Rain runs down a robot's console and must not enter behind its switches. The seal lies in a recess in the back of a printed housing, 244 mm wide, 51 high and 2 deep, with 3 mm corner radii. The housing's rim closes on a painted sheet-metal face. From the recess's lower edge, a window 222 mm wide runs from 12 to 44 mm and must stay open. Two M4 screws pass at 6 mm height, 60 mm to each side of the middle. Just above the recess the housing bends back over the console's brow, where four more M4 screws hold it. They all pull on a plastic housing, so the seal must be soft. Twenty a year.

Only two screws pass through this seal, both along its lower edge, and they pull on plastic. The four beyond the bend hold its upper edge down. Solid rubber would bow the housing before it sealed, so I take closed-cell EPDM foam, 3 mm thick. The rim stops it at 2 mm, a squeeze of a third, however hard the screws are driven.

It is laser-cut from self-adhesive sheet, so it stays in the recess while the console is fitted. The outline is 0.3 mm smaller than the recess on every side, to drop in without buckling. The window matches the housing's, which leaves bands of about 11.7 mm below, 10.7 at the sides and 6.7 above. The 4.5 mm screw holes sit in the widest band and keep about 3.5 mm of foam on either side, so water can't take a short cut through them.

The part in FreeCAD (millimetres):

```python
"""Button gasket. x is taken from the middle; the recess's lower edge lies at y = 650."""

import FreeCAD as App
import Part
from FreeCAD import Vector

CLEAR = {3: 3.4, 4: 4.5, 5: 5.5, 6: 6.6, 8: 9}


def grid(us, vs):
    return [(u, v) for u in us for v in vs]


def pair(half, about=0):
    return (about - half, about + half)


FOAM_T = 3
POD_W = 248
POD_RIM = 13
STRIP_BOLTS = grid(pair(60), [656])
POD_LIP = 2
BUTTON_RECESS = (*pair(POD_W / 2 - POD_LIP), 650, 701)
BUTTON_Z = 678
BUTTON_WINDOW = (POD_W - 2 * POD_RIM, 32)


def window(x0, x1, y0, y1, r):
    block = Part.makeBox(x1 - x0, y1 - y0, FOAM_T, Vector(x0, y0, 0))
    uprights = [e for e in block.Edges if e.BoundBox.ZLength > FOAM_T / 2]
    return block.makeFillet(r, uprights)


def openings(middle, size, bolts):
    width, height = size
    cut = [window(*pair(width / 2), *pair(height / 2, middle), 4)]
    for x, y in bolts:
        cut.append(Part.makeCylinder(CLEAR[4] / 2, FOAM_T, Vector(x, y, 0)))
    return cut


recess = BUTTON_RECESS
cut = openings(BUTTON_Z, BUTTON_WINDOW, STRIP_BOLTS)

gasket = window(*(edge + way * 0.3 for edge, way in zip(recess, (1, -1, 1, -1))), 3)
gasket = gasket.cut(cut)

result = gasket
Part.show(result)
```
